- Carries a load-release hook in the floor of a towed vehicle.
- Datum: vehicle nose for lengths, skid soles for heights.
- It stands on two cross members whose flat tops are at height 215. They cover 1,195 to 1,235 and 1,600 to 1,640 aft. A post stands on the front one, so this part must stay aft of 1,199.
- Two cheek plates are clamped to it, one on each side, by M12 bolts at 1,410 and 1,530 aft, height 300. It also sets the gap between them, in which a 10 mm thick hook swings with 1 mm of play on each side.
- The load's ring moves in slots in the cheeks up to height 246. Nothing of this part may reach into that space.
- Load: 3 kN downward at 1,450 aft.
- Seawater.
- One needed a year.

The hook sets the thickness: 10 mm plus 1 mm on each side makes a 12 mm plate, which serves as beam and spacer at once. It is laser-cut from S235 and welded to the cross members. Against the seawater it is painted with the vehicle's cage after welding, and the cage's zinc anodes protect it where the paint is damaged.

The outline is a flat arch, 441 mm long and 115 high. Two 40 mm feet stand at height 215, and the beam between them runs from 270 to 330. That leaves 24 mm over the ring's slot.

The front foot carries 1.27 kN. At the first bolt, 191 mm from the foot's support, the moment is 243 N m. The 60 mm deep section, less its 13 mm hole, has 7.1 cm³: 34 MPa.

Both bolt holes lie at mid-depth, where bending stress is least. The upper and inner corners have a 20 mm radius, so the arch has no sharp notch where beam and feet meet.

The model, in FreeCAD:

```python
"""Release bridge, in mm. X runs aft from 1,450 behind the nose, Y up from 185 above the skid soles, Z through the plate's thickness."""

import FreeCAD as App
import Part
from FreeCAD import Vector

CLEAR = {3: 3.4, 4: 4.5, 5: 5.5, 6: 6.6, 8: 9, 10: 11, 12: 13}
LENGTH = 3000
RAIL_WALL = 5
POST_H = 40
POST_WALL = 4
FLOOR = 220
SOLE = FLOOR - RAIL_WALL
FRAMES = (250, 1195, 2320, LENGTH - POST_H)
STAND_YS = (1600, 2020)
RELEASE_Y = 1450
HOOK_Z = 185
BRIDGE_T = 12
BRIDGE_ZS = (270, 330)
CHEEK_BOLTS = ((-40, 300), (80, 300))

front, back = FRAMES[1] + POST_WALL - RELEASE_Y, STAND_YS[0] + POST_H - RELEASE_Y
under, over = (z - HOOK_Z for z in BRIDGE_ZS)
foot = SOLE - HOOK_Z

points = [(front, foot), (front + POST_H, foot), (front + POST_H, under), (back - POST_H, under),
          (back - POST_H, foot), (back, foot), (back, over), (front, over), (front, foot)]
outline = Part.makePolygon([Vector(x, y, 0) for x, y in points])
bridge = Part.Face(outline).extrude(Vector(0, 0, BRIDGE_T))

# Upright edges at the underside and the top of the bridge, not at the feet
corners = [e for e in bridge.Edges
           if abs(e.CenterOfMass.z - BRIDGE_T / 2) < 0.01 and e.CenterOfMass.y > under - 0.01]
bridge = bridge.makeFillet(20, corners)

for y, z in CHEEK_BOLTS:
    bridge = bridge.cut(Part.makeCylinder(CLEAR[12] / 2, BRIDGE_T + 2, Vector(y, z - HOOK_Z, -1)))

result = bridge
Part.show(result)
```
